Mud falls from the upper run of the track into the frame below, where springs and dampers work. Close the frame's top.

The frame is two upright plates, 74 mm apart between their inner faces. Datum: the front end of their top edges. The top edge runs level for 1,843 mm and then slopes down. Inside, the highest parts reach to 14 mm below the top edge. The track's guide horns can come within about 15 mm of the front end from above, so nothing may stand above the edge.

Only the inner plate is permanent; the outer one is screwed on afterwards and must come off again. Assume 0.4 kN of packed mud. Two frames a robot, 60 a year.

A flat strip is enough: laser-cut S235 sheet, 1,843 x 73 x 3.04 mm. It fills the gap between the plates but for 1 mm and stops where the top edge begins to slope, so it needs no bend.

It lies between the plates, flush with their top edges, so the horns keep all of their room. Its underside is then 11 mm clear of the highest parts inside.

Since the outer plate has to come off, the strip is welded to the inner one only and stands out from it like a shelf. A strip of the full 74 mm would have no play at the outer plate: a few tenths too much from cutting, welding or paint would hold that plate off its seats. So the strip is 73 mm wide and is pushed against the inner plate for welding, which leaves 1 mm free at the outer plate. Only water and fine grit pass through that slit. With 0.4 kN spread over it, the root bends with about 0.4 kN × 36.5 mm = 15 N m over 1.84 m of length, roughly 5 MPa. Stiffness for welding and stray stones, not this load, speaks for 3 mm.

The model, in build123d:

```python
"""Mud strip.

The origin is the middle of its underside, 921.5 behind the front end of the plates' top edges and 3.04 below them; x points to the rear, z up.
"""

from functools import cache
from build123d import *

SHELL_T = 3.04
FRAME_IN = 37
FRAME_FRONT = -1112
FRAME_REAR = 765
FRAME_BEVEL = 34
MUD_X = (FRAME_FRONT, FRAME_REAR - FRAME_BEVEL)  # a strip covers the frame's top; its rear end is open
MUD_PLAY = 1  # free at the outer plate; the strip is welded against the inner one
LOW = (Align.CENTER, Align.CENTER, Align.MIN)


@cache
def make_mud_strip():
    with BuildPart() as strip:
        Box(MUD_X[1] - MUD_X[0], 2 * FRAME_IN - MUD_PLAY, SHELL_T, align=LOW)
    return strip.part


result = make_mud_strip()
```
